Each end of a hollow robot arm needs a removable closure; the rear one comes off when cables are changed.

The arm's end face is 94 by 50 mm with corners cut 2.5 mm, and has a groove 5.5 high and 5 deep at mid-height in each side. The opening is 76 mm wide and 35.5 high. From the face's centre, M3 threads 8 deep lie at ±41.5 across and ±20.5 up; no others are possible.

A closed-cell sponge gasket, 0.5 mm thick, lies between and should be pressed to about 0.35 mm. Inside there is air at up to 0.05 bar, and outside water jets. People work near the swinging arm, so nothing may stick out to catch a sleeve. With two on each arm, that makes 1,200 a year.

Four corner screws stand 83 mm apart along the long sides, so the plate must be stiff enough to press the gasket between them. The air itself pushes with only 0.005 × 76 × 35.5 = 13 N.

I make it 6 mm thick, milled from 6061 flat bar and anodised. Twice the thickness of a 3 mm sheet gives eight times the stiffness, and there is depth to hide the screws. Their counterbores are 3.2 mm deep for 3 mm heads, and 2.8 mm of metal stays under each head.

The outline repeats the arm's section, with its cut corners and side grooves, so no edge stands proud. The counterbores are 6.5 mm across and leave 1.25 mm to the nearest edge; that is thin, but it carries no load.

The part in CadQuery (millimetres):

```python
"""End plate."""

import cadquery as cq

Z_ARM_2 = 347
Z_DECK = 397
CLEAR = {2.5: 2.9, 3: 3.4, 4: 4.5, 5: 5.5, 6: 6.6, 8: 9}  # ISO 273, medium
COUNTERBORE = {2.5: 5, 3: 6.5, 4: 7.5, 5: 9.5, 6: 11}


def corners(x, y, centre=(0, 0)):
    return [(centre[0] + i * x, centre[1] + j * y) for i, j in ((1, 1), (-1, 1), (-1, -1), (1, -1))]


ARM_2_W = 94
ARM_2_H = Z_DECK - Z_ARM_2
ARM_2_CORNER = 2.5
SIDE_SLOT_W, SIDE_SLOT_DEPTH, END_T, END_SINK = 5.5, 5, 6, 3.2
END_SCREWS = corners(41.5, 20.5)

side_slots = (
    cq.Workplane("XY")
    .rarray(ARM_2_W, 1, 2, 1)
    .rect(2 * SIDE_SLOT_DEPTH, SIDE_SLOT_W)
    .extrude(END_T)
)

result = (
    cq.Workplane("XY")
    .box(ARM_2_W, ARM_2_H, END_T, centered=(True, True, False))
    .edges("|Z")
    .chamfer(ARM_2_CORNER)
    .cut(side_slots)
    .faces(">Z")
    .workplane(origin=(0, 0, 0))
    .pushPoints(END_SCREWS)
    .cboreHole(CLEAR[3], COUNTERBORE[3], END_SINK)
)
```
